In a normally closed solenoid valve for air and nitrogen, this is the moving iron. Two flat springs carry it inside a closed tube, and its rubber tip shuts on a lip. Heights are from the lip, valve shut.

- Seal: a rubber disc 4 mm across and 1.5 mm thick, moulded into the tip, level with its end.
- Springs: stainless, 0.12 mm thick, with a 7.55 mm hole and a solid hub out to 9.6 mm diameter. Their rims are fixed at 0.1 and 1.3 mm, one below and one above a ledge. Both hubs must be lifted 0.2 mm when shut, which gives 0.46 N on the lip.
- Tube: 8 mm bore above 1.92 mm, 13.4 mm bore below. No rubbing is allowed.
- Travel: 0.3 mm, ended by the step between those bores.
- Magnet pole: flat face at 16.9 mm; the coil is sized for a 0.9 mm gap.
- Works in any attitude, -10 to 70 °C.
- 3,000 a year.

Two springs have to grip this part, and the magnet has to pull it, so it is a magnetic rod with a collar near the tip. I turn it from 430 stainless steel, which carries flux, resists the gas and can be spot-welded to the springs.

The body is 7.5 mm across, leaving 0.25 mm all round in the tube and fitting the spring holes. At 16 mm long it leaves the 0.9 mm gap to the pole.

The collar starts 0.3 mm above the tip. The lower spring's rim sits at 0.1 mm, so its hub is lifted by the required 0.2 mm. The collar is 1.2 mm thick, the same as the distance between the rims, so the upper spring gets the same lift.

At 8.8 mm across, the collar overlaps the tube's step by 0.4 mm a side and ends the travel there, with the upper hub between. It also stays inside the solid part of the hubs.

It weighs 0.71 cm³ x 7.7 = 5.5 g. Upside down, that takes only 0.05 N off the 0.46 N seat force.

CAD program (FreeCAD, mm):

```python
"""Plunger."""

import FreeCAD as App
import Part
from FreeCAD import Vector

EDGE = 0.3
PLUNGER_D, PLUNGER_L, TIP_H, COLLAR_D, COLLAR_H, SEAL_D, SEAL_T = 7.5, 16, 0.3, 8.8, 1.2, 4, 1.5

plunger = Part.makeCylinder(PLUNGER_D / 2, PLUNGER_L)
top_edges = [e for e in plunger.Edges if abs(e.CenterOfMass.z - PLUNGER_L) < 1e-4]
plunger = plunger.makeChamfer(EDGE, top_edges)

collar = Part.makeCylinder(COLLAR_D / 2, COLLAR_H, Vector(0, 0, TIP_H))
seal = Part.makeCylinder(SEAL_D / 2, SEAL_T)

result = plunger.fuse(collar).removeSplitter().cut(seal)
Part.show(result)
```
